The part tilts a small camera between the two arms of a fork, together with the servo that drives it.

Positions are from the tilt axis midway between the arms, with the camera level: x left, y rearward, z up.

- Fork arms: inner faces at x = ±21. The floor that joins them has its top at z = −24.5 and runs from y = −13 to 13; a horn and its screws rise from its middle to z = −21.4.
- Left pivot: a rivet of 3.1 mm, fixed in the fork.
- Servo: output on the axis, toward −x. Its ears' outer faces lie at x = −11.5; the body goes on to x = −15.8. Body 22.8 × 12.2 mm, from y = −16.7 to 6.1. M2 ear screws at y = −19.2 and 8.6. Spacers may be used.
- Camera: four 3.5 mm posts with M2 threads, on a 25 mm square about x = 1.5, z = 5, ending at y = −24.5. Its lead, 3.2 mm thick, comes back between them.
- Travel: 95° up, 35° down.
- Load: 8 g camera, centred 40 mm ahead; 0.15 N·m at stall.
- Yearly need: 3,000.

The camera wants a flat face across the front, and the servo and rivet want a cheek on each side. That is a U, laser-cut from 1.5 mm aluminium 5052 and bent.

The posts decide its width. They span 25 + 3.5 = 28.5 mm and must stand on flat metal between the bends. With cheeks at x = −16 and 19 the flat is 29 mm wide. A cheek directly on the servo's ears would put a bend under two posts, so it stands 3 mm farther out, on spacers, and still clears the fork by 5 mm.

The front is 32 mm high, which leaves 3.5 mm beyond the centres of the camera's holes. At 35° down its lower edge passes the fork's floor by 1.6 mm. A 15 mm opening between the camera's holes passes the lead. The cheeks are 23 mm high, with 4.7 mm of metal below the servo's window. A 3.3 mm eye turns on the rivet.

Several holes lie about 1 mm from a bend and would stretch, so they are drilled after bending.

The part in CadQuery (millimetres):

```python
"""Cradle. About the tilt axis, looking level."""

import cadquery as cq

T = 1.5
BEND_R = 1.5
KNEE = BEND_R + T  # outside radius of a bend
CLEAR = {2: 2.2, 2.5: 2.8, 3: 3.4, 4: 4.5}  # clearance holes for metric screws
SERVO_L, SERVO_W, SERVO_AXIS = 22.8, 12.2, 6.1
SERVO_EAR_T = 2.5
SERVO_PITCH = 27.8
SERVO_MID = SERVO_AXIS - SERVO_L / 2
HORN_Z = 13.5
YOKE_HALF_W = 22.5
TILT_SERVO_X = HORN_Z - YOKE_HALF_W
TILT_SPACER = 3  # between the tilt servo's ears and the cheek
CHEEK_RIGHT, CHEEK_LEFT = TILT_SERVO_X - SERVO_EAR_T - TILT_SPACER - T, 19  # outer faces
CRADLE_FRONT, CRADLE_BACK, CRADLE_LOW, CRADLE_HIGH, CHEEK_HIGH = -24.5, 12.5, -11, 21, 12
CAMERA_X, CAMERA_Z = (CHEEK_RIGHT + CHEEK_LEFT) / 2, 5
CAMERA_PITCH = 25
CAMERA_WINDOW = 15
RIVET_EYE = 3.3

root, width, height = CRADLE_FRONT + KNEE, CHEEK_LEFT - CHEEK_RIGHT, CRADLE_HIGH - CRADLE_LOW

# the bent sheet: a front and two cheeks
channel = (
    cq.Workplane("XY")
    .box(width, CRADLE_BACK - CRADLE_FRONT, height, centered=False)
    .translate((CHEEK_RIGHT, CRADLE_FRONT, CRADLE_LOW))
    .edges("|Z and <Y")
    .fillet(KNEE)
    .faces(">Y or >Z or <Z")
    .shell(-T)
)

# the side outline, across the full width
cheek = [
    (CRADLE_FRONT, CRADLE_LOW),
    (CRADLE_FRONT, CRADLE_HIGH),
    (root, CRADLE_HIGH),
    (root + 5.5, CHEEK_HIGH),
    (CRADLE_BACK - 5.5, CHEEK_HIGH),
    (CRADLE_BACK, CHEEK_HIGH - 5.5),
    (CRADLE_BACK, CRADLE_LOW + 5.5),
    (CRADLE_BACK - 5.5, CRADLE_LOW),
]
side = (
    cq.Workplane("YZ", origin=(CHEEK_RIGHT, 0, 0))
    .polyline(cheek)
    .close()
    .extrude(width)
    .edges("|X")
    .filter(lambda e: e.Center().y > 0)
    .fillet(3)
    .edges("|X")
    .edges(cq.selectors.NearestToPointSelector((CAMERA_X, root + 5.5, CHEEK_HIGH)))
    .fillet(1.5)
)

camera_holes = (
    cq.Workplane("XZ", origin=(CAMERA_X, CRADLE_FRONT + T, CAMERA_Z))
    .circle(CAMERA_WINDOW / 2)  # the camera's lead
    .rarray(CAMERA_PITCH, CAMERA_PITCH, 2, 2)
    .circle(CLEAR[2] / 2)
    .extrude(T)
)

rivet_eye = cq.Workplane("YZ", origin=(CHEEK_LEFT - T, 0, 0)).circle(RIVET_EYE / 2).extrude(T)

# the cut-out for the servo and its two ear holes; the longer end lies at -y
servo_plane = cq.Workplane("YZ", origin=(CHEEK_RIGHT, SERVO_MID, 0))
servo_window = servo_plane.rect(SERVO_L + 0.4, SERVO_W + 0.4).extrude(T).edges("|X").fillet(0.5)
ear_holes = servo_plane.rarray(SERVO_PITCH, 1, 2, 1).circle(CLEAR[2] / 2).extrude(T)

result = (
    channel.intersect(side)
    .cut(camera_holes)
    .cut(rivet_eye)
    .cut(servo_window)
    .cut(ear_holes)
)
```
